Holds the outer ring of a crossed roller bearing in the housing of a robot's wrist joint.

Datum: the joint's axis, and the housing face level with the bearing.
- Outer ring: Ø80 outside, Ø65 inside, 0.02 mm proud of the face.
- Threads in the face: twelve M4 on Ø91, the first at 15°.
- A gear hub of Ø60 turns through the middle. The gear behind it, Ø100, begins 5.5 mm above the face.
- The chamber round it is Ø106.
- Worst load: the tool and a hard stop tilt the bearing with 150 N m, which tries to lift one side of the ring.
- Runs in gear oil; 300 needed each year.

With 5.5 mm under a turning gear, a flat ring with flush screws is the natural answer. At 4 mm thick it leaves 1.5 mm to the gear, and countersunk heads add nothing.

The ring is Ø104 outside and Ø72 inside. It overlaps the bearing's outer ring by 4 mm all round and stays 6 mm clear of the hub. Because the bearing stands 0.02 mm proud, the screws clamp the bearing before the plate meets the housing.

The bearing lifts the plate where they overlap, at about Ø76, and the worst screw's share of the tilt is 4 × 150 / (12 × 0.076) = 660 N. That force acts 7.5 mm inside the screw circle and bends the plate to roughly 125 MPa at the countersinks. S355 gives nearly three times that.

It is laser cut, then drilled and countersunk, deburred so that no chip reaches the rollers, and blackened.

CAD program (build123d, mm):

```python
"""J5 retainer."""

from math import acos, cos, radians, sin, tan
from typing import NamedTuple
from build123d import *

TOP = Plane.XY
SIDE = Plane.XZ


class Level(NamedTuple):
    """A face parallel to a plane, which looks along the plane's normal (way 1) or against it (way -1)."""
    plane: Plane
    z: float
    way: int = 1

    def frame(self, u=0, v=0):
        return Plane(self.plane.from_local_coords((u, v, self.z)), self.plane.x_dir, self.plane.z_dir * self.way)

    def raised(self, height):
        return Level(self.plane, self.z + self.way * height, self.way)


class Holes(NamedTuple):
    """Holes that are "drilled" through, "tapped" blind, "tapped through", "reamed" or "countersunk"; seat is a spot face (diameter, height)."""
    level: Level
    points: list
    d: float
    depth: float
    kind: str = "drilled"
    seat: tuple = None


def polar(radius, angle, centre=(0, 0)):
    return centre[0] + radius * cos(radians(angle)), centre[1] + radius * sin(radians(angle))


def ring(d, count, start=0, centre=(0, 0)):
    return [polar(d / 2, start + 360 * k / count, centre) for k in range(count)]


PITCH = {3: 0.5, 4: 0.7, 5: 0.8, 6: 1, 8: 1.25, 10: 1.5, 12: 1.75, 14: 2, 16: 2}  # ISO 261
LEAD_IN = 0.5
CENTRE = (0, 0)
J5_BEARING, J5_SEAL, J5_BEARING_SEAT, J5_RETAINER_SHEET = (50, 80, 13), (60, 72, 7), 74, 4  # RB5013 and DIN 3760
J5_BEARING_TOP = J5_BEARING_SEAT + J5_BEARING[2]
J5_BEARING_TAPS = Holes(Level(SIDE, J5_BEARING_TOP), ring(91, 12, 15), 4, 9.5, "tapped")
J5_RETAINER_HOLES = Holes(Level(TOP, J5_RETAINER_SHEET), J5_BEARING_TAPS.points, 4.5, J5_RETAINER_SHEET, "countersunk")


def corners(outline):
    """Each corner of an outline as (start, middle, end) of its arc; a sharp corner has no middle."""
    result = []
    for before, here, after in zip(outline[-1:] + outline[:-1], outline, outline[1:] + outline[:1]):
        point, radius = Vector(*here[:2]), here[2] if len(here) > 2 else 0
        back, on = (Vector(*before[:2]) - point).normalized(), (Vector(*after[:2]) - point).normalized()
        if radius:
            half = acos(back.dot(on)) / 2
            result.append((point + back * (radius / tan(half)), point + (back + on).normalized() * (radius / sin(half) - radius), point + on * (radius / tan(half))))
        else:
            result.append((point, None, point))
    return result


def sketch(plane, outline, level=0):
    """The face within an outline."""
    edges, arcs = [], corners(outline)
    for (start, middle, end), following in zip(arcs, arcs[1:] + arcs[:1]):
        if middle is not None:
            edges.append(Edge.make_three_point_arc(start, middle, end))
        edges.append(Edge.make_line(end, following[0]))
    return plane.offset(level) * Face(Wire(edges))


def revolved(profile, plane=TOP, centre=CENTRE):
    """The solid of a turned profile about the plane's normal."""
    section = sketch(Plane.XZ, [(d / 2, *rest) for d, *rest in profile])
    return Solid.revolve(section, 360, Axis.Z).transform_shape(Level(plane, 0).frame(*centre).reverse_transform)


def stepped(steps, inside=False, lead_in=LEAD_IN):
    """The profile of (diameter, from, to) steps, with a lead-in on every edge that stands out."""
    way, profile = -1 if inside else 1, []
    for k, (d, start, end) in enumerate(steps):
        free_start = k == 0 or way * (d - steps[k - 1][0]) > 2 * lead_in
        free_end = k == len(steps) - 1 or way * (d - steps[k + 1][0]) > 2 * lead_in
        profile += [(d - 2 * way * lead_in, start), (d, start + lead_in)] if free_start and lead_in else [(d, start)]
        profile += [(d, end - lead_in), (d - 2 * way * lead_in, end)] if free_end and lead_in else [(d, end)]
    return profile


def turn(outside, inside=0, lead_in=LEAD_IN, mode=Mode.ADD):
    """A turned body from its outside steps and its bore: one diameter, or steps."""
    start, end = outside[0][1], outside[-1][2]
    if inside:
        hollow = stepped(inside if isinstance(inside, list) else [(inside, start, end)], True, lead_in)
    else:
        hollow = [(0, start), (0, end)]
    add(revolved(stepped(outside, False, lead_in) + hollow[::-1]), mode=mode)


def pilot(holes):
    """Diameter and full depth of the drill that goes before a tap or reamer."""
    if holes.kind == "reamed":
        return round(holes.d - (0.2 if holes.d < 13 else 0.5), 1), holes.depth + 1
    return round(holes.d - PITCH[holes.d] + 0.01, 1), holes.depth + 2.5 * PITCH[holes.d]


def drill(*patterns):
    for holes in patterns:
        profile = [(0, holes.seat[1]), holes.seat, (holes.seat[0], 0)] if holes.seat else [(0, 0)]
        profile += [(2 * holes.d, 0), (holes.d, -holes.d / 2)] if holes.kind == "countersunk" else [(holes.d, 0)]
        profile.append((holes.d, -holes.depth))
        if holes.kind in ("tapped", "reamed"):
            d, depth = pilot(holes)
            profile += [(d, -holes.depth), (d, -depth), (0, -depth - 0.3 * d)]
        else:
            profile.append((0, -holes.depth - 0.3 * holes.d))
        add([revolved(profile, holes.level.frame(*point)) for point in holes.points], mode=Mode.SUBTRACT)


with BuildPart() as plate:
    turn([(104, 0, J5_RETAINER_SHEET)], J5_SEAL[1], 0)
    drill(J5_RETAINER_HOLES)

result = plate.part
```
